- The job: tie the two side members of a quadcopter's frame together at the front arm hinges, and carry the nose electronics.
- Datum: its centre; x forward, y left, z up.
- Side members: inner faces 299 mm apart. Four M6 hinge screws come through each, reaching 12.5 mm past that face, at (x, z) = (35.7, 17.2), (29.6, −26.4), (−29.6, 26.4) and (−35.7, −17.2).
- A deck plate lies on top at z = 32; a sealed tray hangs below z = −32 on four screws at x = −25 and 15, y = ±54.
- Through the deck: flight computer screws at x = −22 and 38, y = ±57, its 25 mm cable hole at (8, 30), and M10 antenna studs at (0, ±122).
- A circuit board on the front: screws at y = ±70, z = −20 and 6.
- Arm harnesses pass from front and rear into both ends.
- The battery connector begins 42.2 mm behind the centre.
- Each front rotor lifts up to 290 N, 594 mm outboard of the side member.
- Yearly need: 20,000.

Both rotors bend this member the same way, so it sees 290 N × 594 mm = 172 N m along its whole length. A closed box suits that and gives flat faces for deck, tray and board. I extrude it in 6063-T6, 84 × 64 mm with 2 mm walls. Even at the 25 mm cable hole the nominal stress stays below 20 MPa.

The hinge screws need thread in the ends. Four ports run the full length of the extrusion at the M6 core size and are tapped 16 mm deep, which saves welded or inserted end plates. Each upper or lower pair shares 172 N m over about 44 mm, or 2 kN per screw.

Cable windows, 32 mm high, open both upright walls at each end. They lie between the ports, so the screws keep their metal. The front window sits lower than the rear one because the port pattern is turned 8°. Small screws cut their own threads in the 2 mm wall.

CAD program (CadQuery, mm):

```python
"""Front beam."""

from math import cos, radians, sin
import cadquery as cq

PILOT = 2.3
FRONT = (335, 618)
SKEW = 8  # the fold axes lean forward, so that the folded arms stack
FRAME_Y = 152
BEAM_T = 2.5
WEB_Y = FRAME_Y - BEAM_T
CROSS_W, CROSS_H, CROSS_T, PORT_WALL, PORT_THREAD = 84, 64, 2, 5.2, 16  # sections
SIDE_WINDOW, WINDOW_R = (80, -22, 10), 6  # inner end, foot and top of the cable windows in the cross beams
SEAT_SCREWS = [(u, v) for u in (-33, 33) for v in (-22, 22)]
ESC_SCREWS = [(x, y) for x in (-57, 57) for y in (-30, 30)]
TRAY_SCREWS = [(x, y) for x in (310, 350) for y in (-54, 54)]
JUNCTION_SCREWS = [(x, y) for x in (-20, 6) for y in (-70, 70)]
FLIGHT_X = 343
FLIGHT_PLUG_Y = 30
RTK_AT = (335, 122)
SIDES = (1, -1)


def ported_box(width, height, ports):
    """A hollow extrusion with ports at the core size of M6."""
    void = (
        cq.Workplane("XY")
        .box(width - 2 * CROSS_T, 2 * WEB_Y, height - 2 * CROSS_T)
        .edges("|Y")
        .fillet(1)
    )
    for x, z in ports:
        sideways = width / 2 - abs(x) < height / 2 - abs(z)
        if sideways:
            center, angle = (x + (PORT_WALL if x > 0 else -PORT_WALL), z), 0
        else:
            center, angle = (x, z + (PORT_WALL if z > 0 else -PORT_WALL)), 90
        void = void.cut(
            cq.Workplane("XZ")
            .center(*center)
            .slot2D(4 * PORT_WALL, 2 * PORT_WALL, angle)
            .extrude(WEB_Y, both=True)
        )
    cores = cq.Workplane("XZ").pushPoints(ports).circle(5 / 2).extrude(WEB_Y, both=True)
    return (
        cq.Workplane("XY")
        .box(width, 2 * WEB_Y, height)
        .edges("|Y")
        .fillet(2.5)
        .cut(void)
        .cut(cores)
    )


def cross_ports():
    a = radians(SKEW)
    return [(round(u * cos(a) + v * sin(a), 3), round(v * cos(a) - u * sin(a), 3)) for u, v in SEAT_SCREWS]


def cross_member(width, height, ports):
    part = ported_box(width, height, ports)
    for side in SIDES:
        part = part.cut(
            cq.Workplane("XZ", origin=(0, side * WEB_Y, 0))
            .pushPoints(ports)
            .circle(6 / 2)
            .extrude(side * PORT_THREAD)
        )
    return part


def end_windows(wall):
    """The cable windows in a cross beam's front (1) or rear (-1) wall."""
    inner, low, high = SIDE_WINDOW
    outer = WEB_Y + 10
    return (
        cq.Workplane("YZ", origin=(wall * CROSS_W / 2, 0, 0))
        .pushPoints([(side * (inner + outer) / 2, wall * (low + high) / 2) for side in SIDES])
        .rect(outer - inner, high - low)
        .extrude(-wall * 3)
        .edges("|X")
        .fillet(WINDOW_R)
    )


def flight_screws():
    return [(FLIGHT_X - y, x) for x, y in ESC_SCREWS]


def front_beam_holes():
    """(diameter, x, y) in the top and the bottom wall."""
    top = [(PILOT, *p) for p in flight_screws()] + [(25, FLIGHT_X, FLIGHT_PLUG_Y)] + [(10.5, RTK_AT[0], side * RTK_AT[1]) for side in SIDES]
    return [[(d, x - FRONT[0], y) for d, x, y in wall] for wall in (top, [(3.4, *p) for p in TRAY_SCREWS])]


def cross_beam(walls, holes):
    part = cross_member(CROSS_W, CROSS_H, cross_ports())
    for wall in walls:
        part = part.cut(end_windows(wall))
    for side, wall in zip(SIDES, holes):
        for d, x, y in wall:
            part = part.cut(
                cq.Workplane("XY", origin=(x, y, side * CROSS_H / 2))
                .circle(d / 2)
                .extrude(-side * 4)
            )
    return part


junction_holes = (
    cq.Workplane("YZ", origin=(CROSS_W / 2, 0, 0))
    .pushPoints([(y, x) for x, y in JUNCTION_SCREWS])
    .circle(PILOT / 2)
    .extrude(-4)
)

result = cross_beam(SIDES, front_beam_holes()).cut(junction_holes)
```
